One leg links a walking robot's hip servo to its foot. Work from the hip axis, which is vertical, with z 0 at the body's underside and y backward.

The hip horn points down and ends at z -8.5. The ankle axis runs fore and aft at z -61.5 and crosses the hip axis. The ankle horn points back and ends at y 34.5. Both horns are 15 mm across with flats 11 apart, two screw holes 11 apart and an M3 centre screw. In front, a brass sleeve of 4.5 mm diameter runs from y -16 to -24; it goes in from the front, after the foot. Under the body a zero mark for the hip, 0.8 mm wide, runs from y 37.5 to 43.5 at x 0.

The foot arrives from below with its horn already fitted, then rolls 90° each way. Between the horn and the sleeve, everything above its sole stays within 40 mm of the ankle axis. The sole's rim passes 10.5 mm below that axis.

The leg carries 6.6 N, acting 10 mm behind the hip axis, and 0.17 N m sideways, or 0.19 at the peak of a step. A stalled servo loads it with 0.54 N m, about the hip or the ankle axis. We need 100 a year, for indoor use.

A fork suits this: one strap on the horn, one on the sleeve, and a top strap under the hip. The ankle then has a bearing at both ends.

The straps are 20 mm wide and 5 thick. Each horn sinks 2 mm into a seat whose flats take the torque, with 2 mm of plastic under the screw heads. The fork's inside is 50 mm above the ankle axis, so the foot clears it by 10 mm, or by 7 under the hip screw's head. The lower ends are rounded to 10 mm about the ankle axis and pass the sole's rim by 0.5.

Since the foot comes in with its horn on, the rear seat opens downward as a groove, with a flared mouth that turns the horn into line. The sleeve's hole is 4.8 mm.

It is PLA, printed on its side. The layers run round the fork, so bending at its corners doesn't pull them apart. Fillets of 3 mm ease those corners inside. A stalled ankle servo twists the top strap, most where the hip seat leaves 3 mm: 540 × 3 / (20 × 3³ / 3) = 9 MPa, under half of the 20 or so that the layers hold in shear.

The part in CadQuery (millimetres):

```python
"""Leg. The hip axis is z, and z = 0 is the body's underside."""

import math

import cadquery as cq

LEAD_IN = 0.4
SEAM = 0.3  # chamfer at the mouth of the sleeve's hole
M3_HOLE = 3.4
SMALL_HOLE, SMALL_HEAD_HOLE = 2.5, 4.6  # for ST2.2 screws
TICK = (0.8, 6.0, 0.4)  # zero marks of the hips
DECK_Z = 36.5
HORN_D = 15.0
HORN_RIM_Z = 43.0
HORN_T = 2.0
HORN_W = 11.0
HORN_PITCH = 11.0
HORN_SEAT_D, HORN_SEAT_W = HORN_D + 0.4, HORN_W + 0.4
HORN_GRIP = 2.0  # print under the heads of the horn screws
LEG_W, STRAP_T, LEG_EDGE = 20.0, 5.0, 2.0
LEG_TOP = DECK_Z - HORN_RIM_Z  # under the body's underside
ANKLE_DROP = 61.5
ANKLE_SERVO_Y = -10.5  # its bottom plate, which faces forward
LEG_FRONT, LEG_BACK = -23.2, ANKLE_SERVO_Y + HORN_RIM_Z + STRAP_T
LEG_FILLET, GROOVE_FLARE = 3.0, 4.0
PIVOT_HOLE = 4.8
HORN_HOLES = [(-HORN_PITCH / 2, 0), (HORN_PITCH / 2, 0)]


def facing_front(y, z=0):
    """A workplane across the robot at y, with x to its left and z up; it extrudes forward."""
    return cq.Workplane("XZ", origin=(0, y, z))


def horn_seat(plane):
    """A horn's outline with its play; the flanks clock it."""
    r, w = HORN_SEAT_D / 2, HORN_SEAT_W / 2
    x = math.sqrt(r**2 - w**2)
    return (
        cq.Workplane(plane)
        .moveTo(-x, -w)
        .lineTo(x, -w)
        .threePointArc((r, 0), (x, w))
        .lineTo(-x, w)
        .threePointArc((-r, 0), (-x, -w))
        .close()
    )


front_in, back_in = LEG_FRONT + STRAP_T, LEG_BACK - STRAP_T
leg = (
    facing_front(LEG_BACK)
    .moveTo(-LEG_W / 2, LEG_TOP)
    .lineTo(LEG_W / 2, LEG_TOP)
    .lineTo(LEG_W / 2, -ANKLE_DROP)
    .threePointArc((0, -ANKLE_DROP - LEG_W / 2), (-LEG_W / 2, -ANKLE_DROP))
    .close()
    .extrude(LEG_BACK - LEG_FRONT)
    .edges("|X and >Z")
    .fillet(LEG_EDGE)
)
gap_h = ANKLE_DROP + LEG_W
gap = (
    cq.Workplane(origin=(0, front_in, LEG_TOP - STRAP_T - gap_h))
    .box(LEG_W, back_in - front_in, gap_h, centered=(True, False, False))
    .edges("|X and >Z")
    .fillet(LEG_FILLET)
)
leg = leg.cut(gap)

# Recess for the hip horn
hip_seat = horn_seat(cq.Plane((0, 0, LEG_TOP), (1, 0, 0), (0, 0, 1))).extrude(-HORN_T)
mouth = cq.selectors.BoxSelector(
    (-HORN_SEAT_D / 2, -HORN_SEAT_D / 2, LEG_TOP - 0.1),
    (HORN_SEAT_D / 2, HORN_SEAT_D / 2, LEG_TOP + 0.1),
)
leg = leg.cut(hip_seat).faces(">Z").edges(mouth).chamfer(LEAD_IN)

# The ankle horn slides up a groove in the rear strap, whose flared mouth turns its holes under the screws
ankle_seat = horn_seat(cq.Plane((0, back_in, -ANKLE_DROP), (0, 0, 1), (0, -1, 0))).extrude(-HORN_T)
groove_x, flare_h = HORN_SEAT_W / 2, LEG_W / 2
groove = (
    facing_front(back_in, -ANKLE_DROP)
    .polyline(
        [
            (-groove_x, 0),
            (-groove_x, -GROOVE_FLARE),
            (-groove_x - flare_h, -GROOVE_FLARE - flare_h),
            (groove_x + flare_h, -GROOVE_FLARE - flare_h),
            (groove_x, -GROOVE_FLARE),
            (groove_x, 0),
        ]
    )
    .close()
    .extrude(-HORN_T)
)
leg = leg.cut(ankle_seat.union(groove))

# Each horn takes a centre screw and two sunk tapping screws
for face in (
    cq.Plane((0, 0, LEG_TOP - STRAP_T), (1, 0, 0), (0, 0, -1)),
    cq.Plane((0, LEG_BACK, -ANKLE_DROP), (0, 0, 1), (0, 1, 0)),
):
    leg = (
        leg.copyWorkplane(cq.Workplane(face))
        .pushPoints([(0, 0)])
        .hole(M3_HOLE, STRAP_T)
        .pushPoints(HORN_HOLES)
        .cboreHole(SMALL_HOLE, SMALL_HEAD_HOLE, STRAP_T - HORN_T - HORN_GRIP, STRAP_T)
    )

# Zero mark, which lines up with the one under the body
tick = facing_front(LEG_BACK, LEG_TOP - LEG_EDGE - TICK[1] / 2).rect(TICK[0], TICK[1]).extrude(TICK[2])
leg = leg.cut(tick)

# Bore for the pivot sleeve
leg = (
    leg.copyWorkplane(facing_front(LEG_FRONT))
    .pushPoints([(0, -ANKLE_DROP)])
    .cskHole(PIVOT_HOLE, PIVOT_HOLE + 2 * SEAM, 90, STRAP_T)
)

result = leg
```
